- Two of these hold the bearings at the ends of a gear shaft in a robot's roll drive. They must let it be set towards its mating wheel, to take up tooth play.
- 2,000 a year.
- Bearing: 52 mm outside, 15 mm wide, up to about 16 kN.
- Housing, measured from its face towards the gears, inside the gear case: recess 87 mm across and 4 deep, then a 62 mm bore down to 15 mm. Three M4 threads at 120° on a 74 mm circle, in the recess floor, one of them square to the gears' line of centres.
- Nothing may stand above that face but the screw heads.
- The shaft must move by at least 0.12 mm, in steps of 0.04 mm or less.
- Teeth have a 20° pressure angle, and are cut with 0.20 mm of play at the drawn centre distance. The play left at the tightest spot must fall between 0.03 and 0.06 mm.

The bearing seat is bored 0.22 mm off the sleeve's centre. Starting with that offset square to the line of centres, a quarter turn closes the gears by 0.22 mm. The housing's designer is asked to put both 62 mm bores 0.22 mm to the side of the shaft's drawn axis, square to the line of centres, so that the shaft starts on that axis.

The flange has 36 holes on the 74 mm circle, with 2 mm of metal between them, so the three screws fit every 10°. The largest step is 0.22 × sin 10° = 0.038 mm, which changes the play by 2 × tan 20° × 0.038 = 0.028 mm. That is finer than the 0.03 mm window. With 24 holes the step would be 0.057 mm, where 0.04 mm is the most allowed. A drilled zero mark lets both sleeves be set alike.

The teeth set the travel. A quarter turn takes 2 × tan 20° × 0.22 = 0.16 mm off their 0.20 mm of play and leaves 0.04 mm. An offset of 0.15 mm would take off only 0.11 mm and leave 0.09 mm, where 0.06 mm is the most allowed. Run-out lowers that at the tightest spot, but can't be counted on for the missing 0.03 mm. Where there is run-out, the sleeves are turned less.

Holding it takes little: 16 kN × 0.22 mm is only 3.5 Nm, so three M4 are enough.

It is turned from C45 bar, 61.95 mm outside with an 86 × 4 mm flange, and the seat is bored on the mill at 51.96 mm for a press fit. The wall is 4.8 mm at its thinnest.

The model, in FreeCAD:

```python
"""Eccentric sleeve."""

import math
import FreeCAD as App
import Part
from FreeCAD import Vector

O, X, Z = Vector(0, 0, 0), Vector(1, 0, 0), Vector(0, 0, 1)
STOCK = 3
LEAD_IN = 0.8
CLEARANCE = {3: 3.4, 4: 4.5, 5: 5.5, 6: 6.6, 8: 9, 10: 11, 12: 13.5, 16: 17.5}


def every(count, start=0.0):
    return tuple(start + 360 * k / count for k in range(count))


RING_GRIP = 0.04  # by which the seat of an outer ring is bored small
COUNTER_BEARING = (25, 52, 15)
# A quarter turn of this throw takes 0.16 off the teeth's 0.20 of play; the holes keep each step under 0.04
ECCENTRIC_D, ECCENTRIC_FLANGE, ECCENTRIC_CIRCLE, ECCENTRIC_HOLES, THROW = 62, (86, 4), 74, 36, 0.22


def polar(r, angle):
    return r * math.cos(math.radians(angle)), r * math.sin(math.radians(angle))


def ring(centre, d, angles):
    """Spots on a circle about Z."""
    return [centre + Vector(*polar(d / 2, angle), 0) for angle in angles]


def seat(spot, d, depth):
    """A fitting bore with a lead-in."""
    bore = Part.makeCylinder(d / 2, depth - LEAD_IN, spot - Z * depth)
    lead_in = Part.makeCone(d / 2, d / 2 + LEAD_IN, LEAD_IN, spot - Z * LEAD_IN)
    return bore.fuse(lead_in)


def drilled(spot, d, depth):
    return Part.makeCylinder(d / 2, depth + 2 * STOCK, spot - Z * depth)


def witness(spot):
    """A drilled mark. On this sleeve it shows which way the bearing seat is offset."""
    return drilled(spot, 3, 1.5)


def blank(edge=0.5):
    """The sleeve and its flange, with each outer edge broken."""
    bottom = -COUNTER_BEARING[2] + 0.2
    flange_d, flange_t = ECCENTRIC_FLANGE
    r = (ECCENTRIC_D - 0.05) / 2
    body = Part.makeCylinder(r, -flange_t - bottom, Vector(0, 0, bottom))
    flange = Part.makeCylinder(flange_d / 2, flange_t, Vector(0, 0, -flange_t))
    body = body.fuse(flange).removeSplitter()
    outer = [e for e in body.Edges if isinstance(e.Curve, Part.Circle)
             and (e.Curve.Radius > r + 1 or e.Curve.Center.z < bottom + 0.01)]
    return body.makeChamfer(edge, outer)


bearing = seat(X * THROW, COUNTER_BEARING[1] - RING_GRIP, COUNTER_BEARING[2] + 0.3)
setting_holes = [drilled(spot, CLEARANCE[4], ECCENTRIC_FLANGE[1] + 1)
                 for spot in ring(O, ECCENTRIC_CIRCLE, every(ECCENTRIC_HOLES))]
zero_mark = witness(X * 30.5)

result = blank().cut([bearing, *setting_holes, zero_mark])
Part.show(result)
```
